An ankle brace hinges on two short pivots, one on each side of the foot. Each is fixed in an aluminium plate and carries the strut that runs up the leg.

- The plate is 5 mm thick with a 6.00 mm hole. The pivot goes in from the ankle side, where nothing may stand out; a recess up to 1 mm deep and 8.5 mm wide can be cut for it.
- On the outside, in order: a plain bush with 6 mm bore, 4 mm long with its flange, and a 1 mm thrust washer with 6.4 mm bore.
- A flanged M4 × 8 screw from outside keeps them on. Tightening it must not clamp the hinge.
- Load: 290 N across the pivot, in the middle of the bush. It rocks some 36° every stride.
- Sweat reaches it, and the bush runs dry.
- 80 are needed a year.

The screw must tighten against the pivot and not against the hinge, so the pivot is a tapped sleeve slightly longer than what it carries. It stands 5.2 mm out of the plate; bush and washer take 5.0 mm, which leaves 0.2 mm of end play.

It is turned in 303 stainless, which resists sweat and gives the dry bush a smooth journal. The journal is 5.97 mm for the 6 mm bore. The part inside the plate is 6.02 mm, a 0.02 mm press fit, and a short taper joins the two. An 8 × 0.8 mm flange on the ankle side stops the sleeve from being drawn through by the screw, and lies in the plate's recess.

The M4 thread leaves a wall of about 1 mm. With 290 N acting 2.1 mm from the plate, bending is 609 N mm / 16.7 mm³ = 36 MPa, so that wall is ample.

CAD program (CadQuery, mm):

```python
"""Pivot sleeve."""

import cadquery as cq

LEAD = 0.3  # lead-in of shafts and seats
FIT_PRESS = 6.02
FIT_FLANGE = (8, 0.8)
PIVOT_D = 5.97
PIVOT_L = 5.2
HINGE_T = 5


def turned(profile):
    """The half section of a turned piece, from (diameter, z) points."""
    return cq.Workplane("XZ").polyline([(d / 2, z) for d, z in profile]).close()


def fit_profile(across, long):
    """The outside of a tapped sleeve, from the hinge plate's inner face to the end that stands so far out of it."""
    (flange_d, flange_t), end = FIT_FLANGE, HINGE_T + long
    return [
        (flange_d, 0),
        (flange_d, flange_t),
        (FIT_PRESS, flange_t),
        (FIT_PRESS, HINGE_T - 3 * LEAD),
        (across, HINGE_T - LEAD),
        (across, end - LEAD),
        (across - 2 * LEAD, end),
    ]


across = PIVOT_D
long = PIVOT_L

sleeve = turned([(4, 0), *fit_profile(across, long), (4, HINGE_T + long)]).revolve(360, (0, 0), (0, 1))

result = sleeve
```
